An alumina gas tube, 14 mm outside and 9.25 in bore, needs an end piece by which it can be fixed gas-tight to the inlet of an ion source and changed as one unit with the loose mesh screens inside it and the ceramic rings, 9 mm outside, that space them. Counting from the inlet's end face, which has an 8 mm bore and a 10 × 2 O-ring in a seat 14 wide and 1.5 deep, the ceramic begins 6 ahead, and a nut of 20.5 bore presses back toward the inlet from the same level with a lip of 16 bore. Gas flows through at up to 50 sccm with vacuum outside, the O-ring runs at about 125 °C, and the ceramic's tip, 133 ahead of the inlet, has only 0.5 to spare all round; yearly need, 40.

The ceramic cannot be threaded or clamped hard, so it is brazed into a metal foot that takes the nut's force instead. Kovar expands nearly as little as alumina. Stainless steel would grow about 10 millionths per kelvin more, and at a brazing heat of some 780 °C the 0.1 gap would open to 0.1 + 14 × 0.00001 × 760 = 0.2 mm.

The foot is turned, which keeps socket, spigot and sealing face true to each other. The socket is 14.1 in bore, 6 deep and only 0.8 thick, so it yields a little rather than crack the ceramic. Its 15.7 outside passes through the nut's lip.

The nut presses on a 20 mm disc, 6 thick. Its flat back squeezes the O-ring and stops on the inlet's face, which keeps the long ceramic upright. A 7.9 spigot, 4 long, centres it within 0.05.

The 4.6 hole passes the gas but is far smaller than the screens and the 9 mm rings, so the foot also shuts them in.

CAD program (FreeCAD, mm):

```python
"""Isolator foot. Brazed to the ceramic, it shuts screens and rings in: the isolator is changed as one unit."""

import FreeCAD as App
import Part
from FreeCAD import Vector

BRAZE_GAP = 0.1  # on the diameter
SEAL_BORE = 4.6
FOOT_D, FOOT_T, FOOT_SOCKET_D, FOOT_SOCKET_L, SPIGOT_D, SPIGOT_L = 20, 6, 15.7, 6, 8, 4
ISOLATOR_D = 14

FOOT_SPIGOT_D = SPIGOT_D - 0.1

flange = Part.makeCylinder(FOOT_D / 2, FOOT_T)
spigot = Part.makeCylinder(FOOT_SPIGOT_D / 2, SPIGOT_L, Vector(0, 0, -SPIGOT_L))

socket_base = Vector(0, 0, FOOT_T)
socket = Part.makeCylinder(FOOT_SOCKET_D / 2, FOOT_SOCKET_L, socket_base)
socket = socket.cut(Part.makeCylinder((ISOLATOR_D + BRAZE_GAP) / 2, FOOT_SOCKET_L, socket_base))

foot = flange.multiFuse([spigot, socket])
bore = Part.makeCylinder(SEAL_BORE / 2, SPIGOT_L + FOOT_T + 2, Vector(0, 0, -SPIGOT_L - 1))

result = foot.cut(bore).removeSplitter()
Part.show(result)
```
